Background: a foam float, 43 mm in diameter and 220 mm long, keeps one side of a quadcopter on the water. Foam can't hold screws, so a stiff member inside it must take them.

- The float has a 6 mm bore along its axis. The foam can stretch.
- Two M3 × 30 screws cross the axis at right angles, 177 mm apart. The front one is 8.5 mm from the float's front face.
- Each screw also passes a 20 mm post, a 5.5 mm arm and 1.5 mm of nut below it, and should end flush.
- The member is pushed in from the front, and its holes must then meet those in the foam.
- Lift on the whole float when submerged: 3.1 N.
- Salt water. The maker cuts no carbon fibre.
- 2,000 a year.

The screw fixes the thickness: 30 - 20 - 5.5 - 1.5 = 3 mm. A flat strip also gives the screw's head and the post a flat to clamp, which a round rod wouldn't.

I rout it from phenolic laminate, which is stiff and doesn't corrode. At 7 mm wide it is larger than the 6 mm bore, so the stretched foam grips it. Lift spread along the float bends it between the screws with about 50 N·mm. The section modulus is 10.5 mm³, so the stress is 5 MPa.

The strip is 193 mm long, with 3.2 mm holes 88.5 mm either side of its middle. Its square end lies 8 mm from the front hole. When that end is 0.5 mm inside the float's face, the holes line up, so the assembler can judge the depth by eye. The other end tapers over 5.5 mm to a 2.4 mm tip, rounded, to lead it through the foam.

The model, in CadQuery:

```python
"""Float rod. Goes in nose first, until its square end lies 0.5 mm inside the float's front face: then its holes meet the float's."""

import cadquery as cq

M3_CLEAR = 3.2
FLOAT_XY = 88.5
ROD_W, ROD_T, ROD_L = 7, 3, 193
ROD_NOSE, ROD_TIP = 5.5, 2.4  # leads it into the foam


def both_sides(half):
    """The corners of a right half, and their mirror images."""
    return [*half, *((-x, y) for x, y in reversed(half))]


rod = (
    cq.Workplane("XY")
    .polyline(both_sides([(ROD_W / 2, -ROD_L / 2), (ROD_W / 2, ROD_L / 2 - ROD_NOSE), (ROD_TIP / 2, ROD_L / 2)]))
    .close()
    .extrude(ROD_T)
)
rod = rod.edges("|Z exc (<Y or >Y)").fillet(4)
rod = rod.edges("|Z and <Y").fillet(2)
rod = rod.edges("|Z and >Y").fillet(1)
rod = (
    rod.faces(">Z")
    .workplane(origin=(0, 0, 0))
    .pushPoints([(0, -FLOAT_XY), (0, FLOAT_XY)])
    .hole(M3_CLEAR)
)

result = rod
```
